Each 10 kV coil of an air-cooled transformer is split into two stacks in series. This is the lower one, which also carries the voltage taps.

Datum: coil axis, coil foot.

- 210 turns, with taps at 191 and 172; 15.07 V a turn; 36.4 A continuous.
- It surrounds an insulating cylinder of 190.5 outer radius, from which a duct of at least 12 must keep it. A barrier stands 263 from the axis.
- Twelve laminate combs, 12 thick, stand round the cylinder. The wire is wound into their slots, which are 8.2 high at 12.2 pitch.
- Height available: 30 to 300. The upper stack begins above.
- The upper stack is fed from its top down, this one from its foot up. The current must circle the axis the same way in both, or their voltages cancel.
- The link to the upper stack joins in front: the wire's end lies 116 right of the axis and 264 forward, and points left. The tap cables join behind: the ends lie 116 left and 264 back, and point right. All four ends need straight wire for a crimp.
- A short circuit thrusts a whole coil with up to 14 kN.
- 600 a year, by hand-fed winding machine.

Two things settle the form: air must reach the copper, and turns far apart in voltage must not lie together. Twenty flat discs do both. The wire is 7.5 x 3.75 copper in aramid paper, at 1.3 A/mm². Eleven turns make a disc 46 deep, from 203 to 249 radius. Adjacent discs differ by at most 22 × 15.07 = 332 V, across 4 mm of open air.

Discs are 8.2 high at 12.2 pitch, so the stack runs from 30 to 270 and leaves 30 below the room's top. The combs' teeth keep the gaps open and pass the thrust from disc to disc: 14,000 N on 12 × 12 × 46 = 6624 mm² is only 2.1 MPa.

The wire starts at the outside of the lowest disc, steps up inside to the second, outside to the third, and so on. As it climbs where the upper stack's wire descends, it is wound to the opposite hand. Every second disc therefore ends at the outside, where a tap can leave without crossing turns. The last two pairs have 19 turns each, which puts the taps on discs 16, 18 and 20. The first and last ends are the winding wire itself, led out and bent straight toward their cables. At discs 16 and 18 the wire runs on into the next disc, so each tap there is a separate length of the same wire, resistance brazed to the outermost turn and insulated again before the next disc is wound.

CAD program (FreeCAD, mm):

```python
"""HV lower winding."""

import math

import FreeCAD as App
import Part
from FreeCAD import Vector

WIRE_T = 4
UPPER_DISCS = 18
LOWER_DISCS = 20
TAPS, TAP_DISCS = 3, 2  # taps at 210, 191 and 172 turns of this stack: each step is a pair of discs with 19 turns
HV_DISC_H, HV_DISC_PITCH, HV_BUILD, STEP_L = 8.2, 12.2, 46, 30  # up to 11 turns a disc: 15 V between turns, and at most 330 V over the air gap between discs
COIL_H = 550
LV_BUILD = 12
HV_MARGIN = 30
FORMER_R = 134
FORMER_T = 3
BARREL_T = 4
LV_DUCT = 14
HV_DUCT = 12.5
STICK_T = 10
COIL_PLAY = 1.5
LV_INNER_R = FORMER_R + FORMER_T
LV_OUTER_R = LV_INNER_R + LV_BUILD + LV_DUCT
BARREL_R = LV_OUTER_R + LV_BUILD + STICK_T + COIL_PLAY
HV_INNER_R = BARREL_R + BARREL_T + HV_DUCT
HV_OUTER_R = HV_INNER_R + HV_BUILD
LOWER_ZS = [HV_MARGIN + HV_DISC_H / 2 + k * HV_DISC_PITCH for k in range(LOWER_DISCS)]  # middles of the discs, above the coil's foot
UPPER_ZS = sorted(COIL_H - z for z in LOWER_ZS[:UPPER_DISCS])
TAIL_ZS = [UPPER_ZS[-1], *LOWER_ZS[-1 - TAP_DISCS * (TAPS - 1)::TAP_DISCS]]  # the line end, and the taps from the lowest up
JOINT_X = -150
JOINT_Y = 264
TAIL_L = 80
TAIL_END = 34
STRIP_BEND = 2  # middle radius of bent copper, in thicknesses


def wire_tail():
    """The HV wire where it is led out of a disc, and bent round the origin toward its lead."""
    r = STRIP_BEND * WIRE_T
    t = WIRE_T / 2
    z = -HV_DISC_H / 2

    def bend(radius):
        d = radius * math.sqrt(0.5)
        return Part.Arc(Vector(r - radius, -r, z), Vector(r - d, -r + d, z), Vector(r, -r + radius, z)).toShape()

    outer = [Vector(-t, -TAIL_L, z), Vector(-t, -r, z), Vector(r, t, z), Vector(TAIL_END, t, z)]
    inner = [Vector(t, -TAIL_L, z), Vector(t, -r, z), Vector(r, -t, z), Vector(TAIL_END, -t, z)]
    outline = Part.Wire([
        Part.makeLine(outer[0], outer[1]),
        bend(r + t),
        Part.makeLine(outer[2], outer[3]),
        Part.makeLine(outer[3], inner[3]),
        Part.makeLine(inner[3], inner[2]),
        bend(r - t),
        Part.makeLine(inner[1], inner[0]),
        Part.makeLine(inner[0], outer[0]),
    ])
    return Part.Face(outline).extrude(Vector(0, 0, HV_DISC_H))


zs = LOWER_ZS
tails = TAIL_ZS[1:]

disc = Part.makeCylinder(HV_OUTER_R, HV_DISC_H, Vector(0, 0, -HV_DISC_H / 2))
disc = disc.cut(Part.makeCylinder(HV_INNER_R, HV_DISC_H + 2, Vector(0, 0, -HV_DISC_H / 2 - 1)))
solids = [disc.translated(Vector(0, 0, z)) for z in zs]

for k, z in enumerate(zs[:-1]):
    y = WIRE_T - HV_OUTER_R if k % 2 else -HV_INNER_R - WIRE_T
    solids.append(Part.makeBox(STEP_L, WIRE_T, HV_DISC_PITCH, Vector(-STEP_L / 2, y - WIRE_T / 2, z)))

tail = wire_tail()
solids += [tail.translated(Vector(JOINT_X, JOINT_Y, z)) for z in tails]
solids.append(tail.translated(Vector(JOINT_X, JOINT_Y, zs[0])).rotated(Vector(0, 0, 0), Vector(0, 0, 1), 180))

result = solids[0].multiFuse(solids[1:]).removeSplitter()
Part.show(result)
```
